- Closes one of six equal side openings in the flat hub of a cargo drone, and keeps rain from its electronics (IP54, with sealant at the seams).
- The opening is 120 mm high between two flat plates and 245 mm wide at the outer face. Its ends are solid fittings whose sides close in by 22.5° each toward the inside.
- Datum: middle of the panel's outer face. Both plates have 4.5 mm holes at 70 mm left and right, 13 mm behind that face.
- M4 screws come from above and below; nobody can reach inside with a spanner once the hub is closed.
- The upper screws also hold the hub's removable cover.
- A cable loom inside needs one M4 tie point at the panel's middle.
- It carries no flight load. 144 a year.

With no flight load, the panel needs only to stay flat and hold threads. I cut it from 2 mm 5052 sheet, which bends at an inside radius of one thickness, and fold a flange along the top and bottom.

It is 120 mm over the flanges, to fill the space between the plates, and 241 mm wide. That leaves about 2 mm at each end for sealant at the outer face; the fittings close in, so from 4 mm behind that face only 0.3 mm is left. The flanges are 24 mm deep. Their ends taper inward at 22.5°, because square ends would run into the fittings.

Each flange has two 5.4 mm holes for M4 clinch nuts, 13 mm behind the face and 70 mm from the middle. The nuts are captive, so all screws go in from outside. A fifth clinch-nut hole in the web takes the loom's tie point. It goes right through the wall that keeps the rain out, so an M4 x 8 button screw must close it from outside, with sealant under its head; the tie mount goes on the 4 mm of thread that stand out inside. Both bends are parallel and face the same way, which keeps the brake work simple.

CAD program (OpenSCAD, mm):

```openscad
// Side panel.

$fn = 96;
eps = 0.01;

SIDES = [1, -1];
CLINCH_HOLE = 5.4;
SHEET = 2;  // bent at an inside radius of one thickness
BEND = 2 * SHEET;  // from a flange's outer face to the start of its bend
ARM_COUNT = 8;
ARM_STEP = 360 / ARM_COUNT;
HALF_STEP = ARM_STEP / 2;
HUB_ROOM = 120;
HUB_R = 470;
FITTING_W = 124;
PANEL_HALF = HUB_R * sin(HALF_STEP) - FITTING_W / 2 * cos(HALF_STEP);
PANEL_FLANGE = 24;
PANEL_SCREW_IN = 13;
PANEL_SCREW_Y = 70;
SIDE_PANEL_SCREWS = [-PANEL_SCREW_Y, PANEL_SCREW_Y];

half = PANEL_HALF - 2;

// A trough across the panel, its bottom corners rounded about the bend axes.
module trough(radius, top) {
    bend_y = HUB_ROOM / 2 - BEND;
    hull() {
        for (side = SIDES)
            translate([side * bend_y, BEND]) circle(radius);
        translate([-bend_y - radius, BEND])
            square([2 * (bend_y + radius), top - BEND]);
    }
}

// The bent sheet, seen along x.
module section() {
    difference() {
        trough(BEND, PANEL_FLANGE + eps);
        trough(BEND - SHEET, PANEL_FLANGE + 2 * eps);
    }
}

// A flange seen from its side: tapered above the bend, with rounded top corners.
module flange_outline() {
    corner_z = PANEL_FLANGE - SHEET;
    corner_x = half - (corner_z - BEND) * tan(HALF_STEP) - SHEET / cos(HALF_STEP);
    hull() {
        translate([-half, -eps]) square([2 * half, BEND + eps]);
        for (side = SIDES)
            translate([side * corner_x, corner_z]) circle(SHEET);
    }
}

// A hub panel lies on z = 0, outside down, x along it and y upright.
difference() {
    intersection() {
        rotate([90, 0, 90])
            linear_extrude(2 * half + 2, center = true) section();
        rotate([90, 0, 0])
            linear_extrude(HUB_ROOM + 2, center = true) flange_outline();
    }

    // screw holes through both flanges
    for (x = SIDE_PANEL_SCREWS)
        translate([x, 0, PANEL_SCREW_IN])
            rotate([90, 0, 0])
                cylinder(d = CLINCH_HOLE, h = HUB_ROOM + 2, center = true);

    translate([0, 0, -eps])
        cylinder(d = CLINCH_HOLE, h = SHEET + 2 * eps);
}
```
